The top run of a rubber track on an underwater carrier rests on small rollers. Each needs a fixed axle on the side of the frame's beam.

- The beam is a steel tube, 40 wide with 2 mm walls. A reamed 16 mm hole goes through both walls.
- The roller is plastic, 25 wide, with a 20.15 bore. Its near face is 10 mm from the beam, and it turns on the axle with water as its only lubricant.
- A 3 mm washer and a standard circlip for a 20 mm shaft keep the roller on.
- Allow 500 N on the roller's middle for stones and knocks. The track's own weight is far less.
- Silty fresh or salt water. 480 a year.

A plastic roller running in dirty water needs a smooth axle that doesn't rust, and paint would wear off the journal. So the stub is turned from 316, each end in its own set-up.

Welded to one 2 mm wall, it would bend that wall. The 15.95 mm shank therefore runs through both walls, 38 mm apart, and they take the load as a couple. At the beam's face the moment is 500 N × 22.5 mm = 11 N m, or 28 MPa in the shank.

A 26 mm collar, 9.8 long, sets the depth against the beam and gives the roller a shoulder to run against. The journal is 19.85 mm, which leaves 0.3 in the roller's bore for water and for shrinkage in frost. The circlip's groove is placed so that the roller has about 0.6 mm of end float.

The model, in OpenSCAD:

```openscad
// Roller stub. From the side beam's outer face.

$fn = 96;

TRACK_O = 195;  // middle of the track
BEAM = [40, 60, 2, 4];
AXLE = 20;
ROLLER_W = 25;
ROLLER_O = 225;
STUB_END = 16;
STUB_COLLAR = 26;
PLAY = 0.05;
BUSH_PLAY = 0.15;
LEAD_IN = 0.5;
CLIP = [1.2, 19, 1.3, 2.6, 4];  // DIN 471 for the axle: thickness, groove, groove's width, ring, lug
BEAM_OUT = TRACK_O + BEAM[0] / 2;
ROLLER_CLIP_O = ROLLER_O + ROLLER_W + 3.4;

seat = ROLLER_O - BEAM_OUT - 0.2;
clip = ROLLER_CLIP_O - BEAM_OUT;
end = clip + 4;

r_end = (STUB_END - PLAY) / 2;
r_collar = STUB_COLLAR / 2;
r_axle = (AXLE - BUSH_PLAY) / 2;
r_groove = CLIP[1] / 2;

rotate_extrude()
    polygon([
        // end in the beam
        [0, -BEAM[0]],
        [r_end - LEAD_IN, -BEAM[0]],
        [r_end, -BEAM[0] + LEAD_IN],
        [r_end, 0],
        // collar
        [r_collar, 0],
        [r_collar, seat - LEAD_IN],
        [r_collar - LEAD_IN, seat],
        // axle with the clip's groove
        [r_axle, seat],
        [r_axle, clip],
        [r_groove, clip],
        [r_groove, clip + CLIP[2]],
        [r_axle, clip + CLIP[2]],
        [r_axle, end - LEAD_IN],
        [r_axle - LEAD_IN, end],
        [0, end]
    ]);
```
